Each wheel of a stair-going trolley turns on a fixed pin between two parallel steel plates. Please design that pin. The plates are 4 mm thick and their inner faces are 54 mm apart. Where the pin sits, each has a 5.5 mm hole, countersunk from outside for a flush M5 head. The pin must also keep the plates at their distance.

The bought wheel has a plain bore of 15.2 mm and a hub 53 mm long, and it must turn freely. On a stair edge one wheel can carry 540 N, or 1,080 N with shock. Rain and road dirt get in, and worn wheels are changed on site with a hexagon key. Quantity: 240 a year.

A plain turned pin does both jobs: its surface is the wheel's bearing and its end faces space the plates. It is 15 mm in diameter, for 0.2 mm of play in the bore, and 54 mm long, which leaves the hub 1 mm of end play.

With the whole 1,080 N at mid-length, the moment is 1,080 x 54 / 4 = 14.6 N m, and the stress in the solid 15 mm section is 44 MPa. Stainless 303 carries that easily, resists the wet and cuts cleanly on the lathe.

Both ends are tapped M5, 13 mm deep. An M5 x 16 countersunk screw reaches 12 mm past the plate, so it clamps before it bottoms. Thread lock keeps both screws from working loose on the stairs. With the same lock at both ends, the change on site can fail: if the inner screw gives first, nothing keeps the round pin from turning with the outer one, and the hub leaves only 1 mm of it bare. The inner plate's screw therefore stays in, fixed with high-strength thread lock, and only the outer one gets medium strength. A 3 mm key in the inner screw holds the pin while a second key undoes the outer one: both locks grip 12 mm of thread, so the weaker gives first. The trolley's axle bracket stands 15 mm behind the inner plate, too near for the key's short leg, so each pin is first swung round to the front, clear of it. With the axle cap and its three wheel screws out, the outer plate comes off, and the wheel slides off its pin, again at the front: at the top or the rear, the trolley's side plate stands in the tyre's way. Chamfers of 0.5 mm let the pin enter the hub.

The part in FreeCAD (millimetres):

```python
"""Wheel pin. The screw in its inner end stays in, with high-strength thread lock, so that a key can hold the pin by it."""

import math

import FreeCAD as App
import Part
from FreeCAD import Vector

UP, DOWN = Vector(0, 0, 1), Vector(0, 0, -1)
PITCH = {5: 0.8}


def pilot_depth(d, depth):
    """How deep the tap drill goes in a blind tapped hole."""
    return depth + 2 * PITCH[d]


def tapped(at, way, d, depth):
    r = d / 2 - PITCH[d] / 2
    pilot_end = pilot_depth(d, depth)
    thread = Part.makeCylinder(d / 2, depth, at, way)
    pilot = Part.makeCylinder(r, pilot_end - depth, at + way * depth, way)
    point = Part.makeCone(r, 0, r / math.tan(math.radians(59)), at + way * pilot_end, way)
    return thread.multiFuse([pilot, point])


WHEEL_PIN_D = 15
WHEEL_PIN_L = 54


def end_holes(half, d, depth):
    return [tapped(Vector(0, 0, half), DOWN, d, depth), tapped(Vector(0, 0, -half), UP, d, depth)]


pin = Part.makeCylinder(WHEEL_PIN_D / 2, WHEEL_PIN_L, Vector(0, 0, -WHEEL_PIN_L / 2))
pin = pin.makeChamfer(0.5, [e for e in pin.Edges if isinstance(e.Curve, Part.Circle)])

holes = end_holes(WHEEL_PIN_L / 2, 5, 13)
for hole in holes:
    pin = pin.cut(hole)

result = pin.removeSplitter()
Part.show(result)
```
